To stop a steering ball joint from rattling, a spring presses a ring against the underside of the ball. Please design the ring. Distances are below the ball's centre.

The ball is 45.9 mm, with a flat at 18 mm, and tilts 12 degrees any way as well as turning. The wave spring, 40.5 mm inside and 45.5 mm outside, gives 0.5 kN when its upper face is at 15.5 mm. Round the ring is a fixed steel spacer of 46 mm bore; it has one notch, 6 mm wide, from 13 to 16 mm down, open outward to a 50 mm socket. A fixed bearing shell ends at 13 mm. The ring must not touch it, and must follow about 0.3 mm of wear. It must not turn with the ball.

The joint is greased for life, -30 to 80 C. One goes in each of 4,000 cylinders a year.

It slides on a hardened ball, so it is phosphor bronze, laser cut from 2 mm sheet; only the ball face is turned.

With its lower face on the spring at 15.5 mm, the upper face is at 13.5. That leaves 0.5 mm to the shell, enough for the 0.3 mm of wear.

The ball face is part of a 46 mm sphere. The hole is 35.5 mm, and this size comes from the tilt: at 12 degrees the edge of the ball's flat swings almost up to it. A smaller hole would let the flat's edge run onto the bearing face. The face has about 99 mm² of projected area, so 0.5 kN presses with 5 MPa.

Outside it is 45.5 mm, loose in the 46 mm spacer, so the ring can settle on the ball. One tab, 5.5 mm wide and reaching 24.5 mm from the centre, stands in the notch and keeps the ring from turning.

CAD program (CadQuery, mm):

```python
"""Thrust ring."""

import cadquery as cq

SEAT_BALL = 46
SOCKET_D = 50
SPACER_ID = 46
THRUST_D, THRUST_ID, THRUST_AT, THRUST_T = SPACER_ID - 0.5, 35.5, -15.5, 2  # the sprung ring on the ball floats clear of the steering load
TAB_W = 5.5
TAB_TO = SOCKET_D / 2 - 0.5

base = cq.Workplane("XY", origin=(0, 0, THRUST_AT))
tab = base.box(TAB_TO, TAB_W, THRUST_T, centered=(False, True, False))
bore = base.circle(THRUST_ID / 2).extrude(THRUST_T)
ball = cq.Workplane("XY").sphere(SEAT_BALL / 2)

ring = base.circle(THRUST_D / 2).extrude(THRUST_T).union(tab).cut(bore).cut(ball)

result = ring
```
